A ball screw drives a sliding plate back and forth in a film feeder. This part joins the screw's nut to the plate. Heights are from the screw's axis.

- Ball nut: body 28 mm in diameter and 47 mm long behind its flange; the flange has four holes for M5 on a 38 mm circle.
- Plate: flat underside, 35 mm above the axis.
- Fixed deck: 35 mm below the axis.
- Thrust along the screw: 360 N rated, 1,080 N peak, in both directions.
- Guide rails carry the plate's weight, so the part takes thrust only.
- Travel is 450 mm at up to 400 mm/s.
- Twenty are needed a year, for a dry indoor hall.

Thrust acts 35 mm below the plate, so the joint is pulled and tipped at once. A solid 6061 block, 52 mm wide, 55 mm high and 40 mm long, takes both. At twenty a year it is milled from plate.

The nut's body sits in a fitted 28 mm bore right through the block. Four M5 threads on the 38 mm circle hold its flange.

Four more M5 threads in the top face take the plate, 40 mm apart across the screw and 24 mm along it. At peak thrust the tipping moment is 1,080 N × 35 mm = 38 N·m, which adds about 560 N to each of the two most loaded screws. Tightened to some 5 kN each, the four also hold 3 kN by friction.

The block ends 20 mm below the axis, 15 mm clear of the deck.

The part in CadQuery (millimetres):

```python
"""Shuttle nut block. The origin lies on the screw's axis, in the face that takes the nut's flange; y points up to the plate, z along the screw."""

import math
import cadquery as cq

DECK_Z = 575
NUT_D = 28
NUT_CIRCLE = 38
NUT_BLOCK_L = 40
NUT_BLOCK_HOLES = (40, 24)
PEDESTAL_H = 35
SHUTTLE_T = 15
SHUTTLE_Z = 660
SHUTTLE_NUT_TOP = SHUTTLE_Z - SHUTTLE_T - DECK_Z - PEDESTAL_H
PITCH = {3: 0.5, 4: 0.7, 5: 0.8, 6: 1, 8: 1.25, 12: 1, 16: 2}
LEAD_IN = 0.5


def tap(body, face, a, b, d, depth):
    """Blind threads, with the tap drill three pitches deeper. A through thread is drilled at its major diameter."""
    for diameter, deep in ((d, depth), (round(d - PITCH[d], 1), depth + 3 * PITCH[d])):
        body = body.copyWorkplane(face).rarray(a, b, 2, 2).hole(diameter, deep)
    return body


top = SHUTTLE_NUT_TOP
flange_face = cq.Workplane("XY")
plate_face = cq.Workplane("ZX", origin=(0, top, -NUT_BLOCK_L / 2))

housing = (
    cq.Workplane("XY")
    .center(0, (top - 20) / 2)
    .rect(52, top + 20)
    .extrude(-NUT_BLOCK_L)
    .edges("|Z")
    .fillet(1)
)

# DIN 69051 nut, 16 mm
housing = (
    housing.copyWorkplane(flange_face)
    .pushPoints([(0, 0)])
    .cskHole(NUT_D, NUT_D + 2 * LEAD_IN, 90)
)
housing = tap(housing, flange_face, NUT_CIRCLE / math.sqrt(2), NUT_CIRCLE / math.sqrt(2), 5, 12)
housing = tap(housing, plate_face, NUT_BLOCK_HOLES[1], NUT_BLOCK_HOLES[0], 5, 12)

result = housing
```
